Each valve needs a plate that shows its rating and materials for as long as it stands outdoors. It goes round the rim of the valve's top flange, an as-cast and painted edge 92 mm in diameter and 13 mm high, and is held by two 2 mm grooved rivets in holes at mid-height, 60° to either side of the front; since the rim is cast, its diameter varies a little from valve to valve. There is no load beyond handling, and 3,000 valves a year are built.

Aluminium 5052 strip, 0.5 mm thick, bends easily to the rim and doesn't rust. It is laser cut flat, painted, laser engraved with the valve's rating and materials, and rolled to the 92 mm diameter. With paint alone the plate would be blank and show neither. The engraving goes through the paint, down to the bare metal, so there is no ink to fade outdoors. It is done before rolling, while all of the text lies flat in the laser's focus.

At 11 mm it leaves 1 mm of rim above and below, so it doesn't overhang the flange. It covers 132° of the rim, about 106 mm, of which about 93 mm between the slots is free for the text, and runs 6° past each rivet. That leaves about 3 mm of metal between hole and end.

The rivet holes are slots, 3.6 mm long round the rim and 2.3 mm high. On a slightly larger or smaller casting the rivets still find their holes, while the height stays fixed.

The model, in FreeCAD:

```python
"""Label. Curved about y, its middle toward +z."""

import FreeCAD as App
import Part
from FreeCAD import Vector

FLANGE_D = 92
LABEL_T, LABEL_W, LABEL_ARC, LABEL_HOLE, LABEL_SLOT = 0.5, 11, 132, 2.3, 3.6  # slots take up the cast rim's scatter
RIVET_ANGLES = (-60, 60)

O = Vector(0, 0, 0)
Y = Vector(0, 1, 0)

y, z = LABEL_W / 2, FLANGE_D / 2
section = Part.Face(Part.makePolygon([
    Vector(0, -y, z),
    Vector(0, y, z),
    Vector(0, y, z + LABEL_T),
    Vector(0, -y, z + LABEL_T),
    Vector(0, -y, z),
]))
label = section.rotated(O, Y, -LABEL_ARC / 2).revolve(O, Y, LABEL_ARC)

r = LABEL_HOLE / 2
s = LABEL_SLOT / 2 - r
z = FLANGE_D / 2 - 2 * LABEL_T
outline = Part.Wire([
    Part.LineSegment(Vector(-s, -r, z), Vector(s, -r, z)).toShape(),
    Part.Arc(Vector(s, -r, z), Vector(s + r, 0, z), Vector(s, r, z)).toShape(),
    Part.LineSegment(Vector(s, r, z), Vector(-s, r, z)).toShape(),
    Part.Arc(Vector(-s, r, z), Vector(-s - r, 0, z), Vector(-s, -r, z)).toShape(),
])
slot = Part.Face(outline).extrude(Vector(0, 0, 4 * LABEL_T))
for a in RIVET_ANGLES:
    label = label.cut(slot.rotated(O, Y, a))

# The rating and materials are engraved through the paint only, so the metal is drawn plain
result = label
Part.show(result)
```
